- Guides and holds the left edge of a drone's electronics tray, which slides in from the rear.
- Datum: the tray's front edge (x = 0, aft positive), its underside (z = 0) and the pod's centre plane.
- Tray: 3 mm aluminium, edge 72 mm from the centre plane. Rubber U-trims 25 mm long sit on that edge at x = 28 and 258; they are 6 mm high and reach 73.5 mm out.
- Pod skin: inner face 78.6 mm out, almost upright.
- A bulkhead that lets the tray in starts at x = 286.
- Frames below reach up to z = -4.
- The loaded tray weighs about 1 kg; 3 g puts 15 N on this edge. Rotors shake it.
- 150 a year.

The tray must slide easily yet not rattle, so the rail is a groove that squeezes only the rubber trims. It is 5.4 mm high for trims of 6 mm, and its floor lies 73.2 mm out, which presses them by 0.3 mm on each face. The tray's bare side edge touches nothing.

The trims are of solid rubber and go in with silicone grease. 0.3 mm is a fifth of their 1.5 mm wall, which at a modulus of 3.5 MPa takes 0.7 MPa, or about 75 N on each face of 25 x 4.2 mm. Dry, at a friction of 0.5, the four faces on the lips would drag with about 150 N on this edge alone; greased, at 0.1, they drag with about 30 N. The trims' outer faces, backed by the tray's 3 mm edge, add some 10 N, so the tray goes home with about 80 N on both edges, 40 N from each hand. The grease goes on after the pod is glued and painted, since silicone spoils both. Together the four faces give way by 1 mm per 980 N, so 15 N moves the edge by less than 0.02 mm, far under the squeeze of 0.3 mm, and no face lifts off.

Trims of closed-cell EPDM sponge would drag with only some 10 N on the lips, but with 0.5 kg on this edge the tray would swing at about 60 Hz, amid the rotors' 50 to 70 turns a second, and it carries the autopilot. On solid trims it swings at some 225 Hz, which also lies above the 100 to 140 beats a second of the rotors' two blades.

The lips are 2.3 mm thick, ample for the 75 N with which each trim always presses on them and the 4 N that the tray's 15 N adds: at a lever of 2.1 mm, over 25 mm of lip, that is some 7.5 MPa. The underside stays at z = -3.5, clear of the frames. At the front the groove is closed by 2.7 mm of material, so the tray finds its stop; at the rear it runs out into the bulkhead's groove.

Sintered PA12 suits it: the back copies the skin less a bond line of 0.12 mm, and 150 pieces don't repay a mould. The whole back is bonding face.

CAD program (build123d, mm):

```python
"""Left tray rail. x runs aft from the drone's nose, y to the right from the centre plane, z up; the brief's datum lies at x = 412, z = 266."""

import math
from functools import cache
from build123d import *

SIDES = (-1, 1)  # left, right
GLUE = 0.12
DRAFT = 1.5  # pod and booms fall away so much from their seam
LIP = 8  # how far a fitting reaches into the skins
FAR = 3000
ALL = (-FAR, FAR)
UP, DOWN, AFT, FORE, RIGHT, LEFT = (Vector(v) for v in ((0, 0, 1), (0, 0, -1), (1, 0, 0), (-1, 0, 0), (0, 1, 0), (0, -1, 0)))
POD_SKIN = 1.35
POD = [(0, 18, 274, 306, 4, 3.6, 292, 0), (7, 29, 262, 321, 3.2, 2.8, 294, 0), (20, 40, 247, 337, 3.1, 2.5, 295, 0),
       (48, 54, 230, 361, 3.3, 2.7, 296, 0), (92, 67, 218, 386, 4.3, 3.2, 296, 0), (150, 76, 208, 405, 7, 3.9, 296, 0),
       (205, 79, 198, 415, 10.5, 4.4, 296, 0), (232, 80, 196, 418, 11, 4.6, 296, 0), (440, 80, 196, 402, 9, 4.6, 296, 0),
       (706, 80, 196, 372, 4.8, 4.6, 296, 0), (754, 78, 196, 366, 4, 4.1, 292, 0), (830, 74, 202, 356, 3.3, 3.4, 287, 0),
       (900, 66, 211, 346, 2.9, 2.9, 284, 0), (972, 53, 224, 334, 2.4, 2.4, 281, 0), (1040, 35, 242, 311, 2, 2.1, 279, 0),
       (1075, 25.5, 252.5, 303.5, 2, 2, 278, 0), (1095, 21, 257, 299, 2, 2, 278, 0)]
CHIN = [(25, 10, 238, 262, 2, 2.4, 250, 0), (48, 27, 218, 262, 2, 2.8, 246, 0), (70, 37, 203, 262, 2, 3, 242, 0),
        (95, 43, 195, 262, 2, 3.4, 240, 0), (150, 47, 194, 262, 2, 3.6, 240, 0), (203, 44, 194, 262, 2, 3.6, 240, 0)]
HUB_X = (-53, 1118)
CANT = 8  # the lift motors lean outward
MOTOR_Z = 331
CUP_RIM = 17
CUP = [(-54, 4, 340), (-52, 15, 336), (-47, 27, 333), (-38, 38, 332), (-27, 47, 331), (-14, 52, 331), (0, 54, 331), (25, 51, 331)]  # x, half width, bottom
BOOM = [*((HUB_X[0] + x, half, bottom, 367, 5, 5, MOTOR_Z + CUP_RIM, CANT) for x, half, bottom in CUP),
        (-3, 43, 330, 368, 4.2, 4.4, 348, 5), (22, 35, 329, 370, 3.4, 3.6, 349, 0), (54, 31, 328, 372, 3, 3, 349, 0),
        (98, 31, 323, 374, 3, 3, 349, 0), (184, 35, 313, 376, 3.2, 3, 346, 0), (287, 37, 302, 376, 3.4, 3, 343, 0),
        (400, 37, 298, 376, 3.4, 3, 342, 0), (600, 37, 294, 376, 3.4, 3, 342, 0), (720, 37, 293, 376, 3.4, 3, 342, 0),
        (831, 35, 304, 375, 3.2, 3, 344, 0), (927, 32, 317, 374, 3, 3, 347, 0), (1000, 31, 326, 372, 3, 3, 349, 0),
        (1043, 35, 328, 370, 3.4, 3.6, 349, 0), (1068, 43, 330, 368, 4.2, 4.4, 348, 5),
        *((HUB_X[1] - x, half, bottom, 367, 5, 5, MOTOR_Z + CUP_RIM, CANT) for x, half, bottom in CUP[::-1])]
FAIRING = [(308, 3, 285, 312, 2.6, 2, 293, 0), (320, 14, 277, 320, 2.6, 2, 292, 0), (335, 22, 269, 322, 3, 2.2, 290, 0), (355, 27, 264, 322, 3, 2.4, 287, 0), (396, 30, 260, 322, 3, 2.5, 284, 0)]
LEG = [(368, 28, 262, 298, 4, 2.5, 283, 0), (390, 29, 260, 297, 4, 2.5, 282, 0), (470, 31, 259, 295, 4, 2.6, 281, 0), (560, 28, 262, 293, 4, 2.6, 281, 0),
       (640, 20, 269, 292, 3.4, 2.4, 283, 0), (688, 14, 275, 292, 2.6, 2.4, 283.5, 0)]
NACELLE = [(312, 25, 275, 325, 2, 2, 300, 0), (350, 25, 275, 325, 2, 2, 300, 0), (400, 18, 283, 322, 2, 2, 302, 0),
           (440, 9, 292, 316, 2, 2, 304, 0), (462, 3, 300, 310, 2, 2, 305, 0)]
SHOULDER = [(25, 48, -42, 42, 3.5, 3.5, 0, 0), (50, 53, -37, 37, 3, 3, 0, 0), (66, 47, -33, 33, 2.5, 2.5, 0, 0), (73, 38, -32, 32, 2.2, 2.2, 0, 0), (78.5, 32, -32, 32, 2, 2, 0, 0)]
YOKE_ARM = [(42, 56, -60, 70, 2, 1.8, 0, 0), (48, 51, -54, 63, 2, 1.8, 0, 0), (54, 44, -46, 54, 2, 1.85, 0, 0), (59, 35, -36, 42, 2, 1.9, 0, 0),
            (62, 25, -25, 30, 2, 2, 0, 0), (64, 13, -13, 15, 2, 2, 0, 0), (64.6, 4, -4, 4.6, 2, 2, 0, 0)]
POD_END_X = 706
TRAY_X, TRAY_HALF, TRAY_Z, TRAY_THICK, TRAY_LIP = (412, 705.7), 72, 266, 3, 3.5
TRIM_WALL = 1.5
TRIM_SQUEEZE = 0.3  # the trims are solid rubber and go in with silicone grease


def smooth(rows, count, shape=(1, 2, 3)):
    """Rows at even steps, on curves that pass through the given ones and never overshoot them."""
    steps = [math.hypot(b[0] - a[0], max(abs(b[i] - a[i]) for i in shape)) for a, b in zip(rows, rows[1:])]
    rates = [[(v - u) / h for u, v in zip(a, b)] for a, b, h in zip(rows, rows[1:], steps)]
    slopes = [rates[0], *([2 * p * q / (p + q) if p * q > 0 else 0 for p, q in zip(a, b)] for a, b in zip(rates, rates[1:])), rates[-1]]
    out = []
    for i in range(count):
        s, k = i * sum(steps) / (count - 1), 0
        while k < len(steps) - 1 and s > steps[k]:
            s, k = s - steps[k], k + 1
        t, h = s / steps[k], steps[k]
        out.append(tuple((1 + 2 * t) * (1 - t) ** 2 * a + t * (1 - t) ** 2 * h * p + t * t * (3 - 2 * t) * b + t * t * (t - 1) * h * q
                         for a, b, p, q in zip(rows[k], rows[k + 1], slopes[k], slopes[k + 1])))
    return out


def rim(row, up, t, draft):
    """A point of a row's outline, from the widest line (t = 0) to the seam above or below (t = 1). Fullness 2 is an ellipse, 5 nearly square."""
    x, half, bottom, top, above, below, mid, _ = row
    high, power = (top - mid, above) if up > 0 else (mid - bottom, below)
    angle = t * math.pi / 2 + 0.1 * math.sin(2 * math.pi * t)
    out, rise = abs(math.cos(angle)), abs(math.sin(angle))
    out, rise = (v * (out ** power + rise ** power) ** (-1 / power) for v in (out, rise))
    return Vector(x, half * out, mid + up * (high - half * out * math.tan(math.radians(draft))) * rise)


def section(before, row, after, wall, draft):
    """A row's outline across x, set in by a wall that is measured square to the surface."""
    spans, step, edges = 9, 0.001, []

    def spot(up, t):
        way = (rim(row, up, min(t + step, 1), draft) - rim(row, up, max(t - step, 0), draft)).normalized()
        outward, lengthwise = Vector(0, up * way.Z, -up * way.Y), rim(after, up, t, draft) - rim(before, up, t, draft)
        return rim(row, up, t, draft) - outward * wall * math.hypot(1, lengthwise.dot(outward) / lengthwise.X)

    for up in (1, -1):
        points = [spot(up, k / spans) for k in range(spans + 1)]
        ways = [UP * up * (points[1] - points[0]).length, (spot(up, 0.99) - spot(up, 0.98)) * (100 / spans)]
        points[0], points[-1] = Vector(row[0], (spot(1, 0).Y + spot(-1, 0).Y) / 2, row[6]), Vector(row[0], 0, points[-1].Z)
        edges += [Edge.make_spline([mirrored(p, s) for p in points], [mirrored(w, s) for w in ways], parameters=list(range(spans + 1)), scale=False) for s in SIDES]
    return Wire(edges).rotate(Axis((row[0], 0, row[6]), (1, 0, 0)), -row[7])


@cache
def stations(name):
    rows, step = {"pod": (POD, 16), "chin": (CHIN, 14), "boom": (BOOM, 13), "fairing": (FAIRING, 8), "leg": (LEG, 20), "nacelle": (NACELLE, 14), "shoulder": (SHOULDER, 5),
                  "arm": (YOKE_ARM, 1.4)}[name]
    return smooth(rows, round((rows[-1][0] - rows[0][0]) / step))


@cache
def hull(name, span=ALL, wall=0):
    """A smooth solid along x through those rows that reach over the span; with a wall, the room inside it."""
    rows, draft = stations(name), DRAFT if name in ("pod", "boom") else 0

    def near(k):
        return rows[min(max(k, 0), len(rows) - 1)]

    return Solid.make_loft([section(near(k - 1), row, near(k + 1), wall, draft) for k, row in enumerate(rows)
                            if near(k + 3)[0] > span[0] and near(k - 3)[0] < span[1] and min(row[1], (row[3] - row[2]) / 2) > 3 * wall])


def slab(name, span, wall=0):
    """The same, cut square at both ends."""
    return hull(name, span, wall) & block(span, ALL, ALL)


def block(x, y, z):
    """A box between three pairs of limits."""
    return Solid.make_box(*(abs(b - a) for a, b in (x, y, z)), Plane((min(x), min(y), min(z))))


def about(middle, half):
    return middle - half, middle + half


def mirrored(v, side):
    x, y, z = v
    return Vector(x, side * y, z)


def pod_lining(span):
    """What is bonded into the pod's skins is cut from this."""
    return slab("pod", span, POD_SKIN + GLUE)


def tray_groove():
    room = TRIM_WALL - TRIM_SQUEEZE
    return block((TRAY_X[0] - 0.3, FAR), about(0, TRAY_HALF + room), (TRAY_Z - room, TRAY_Z + TRAY_THICK + room))


@cache
def make_tray_rail():
    with BuildPart() as rail:
        add(pod_lining((TRAY_X[0] - 3, POD_END_X - LIP)))
        add(block(ALL, (TRAY_HALF - 3, FAR), (TRAY_Z - TRAY_LIP, TRAY_Z + TRAY_THICK + TRAY_LIP)), mode=Mode.INTERSECT)
        add(tray_groove(), mode=Mode.SUBTRACT)
    return rail.part


result = mirror(make_tray_rail(), Plane.XZ)
```
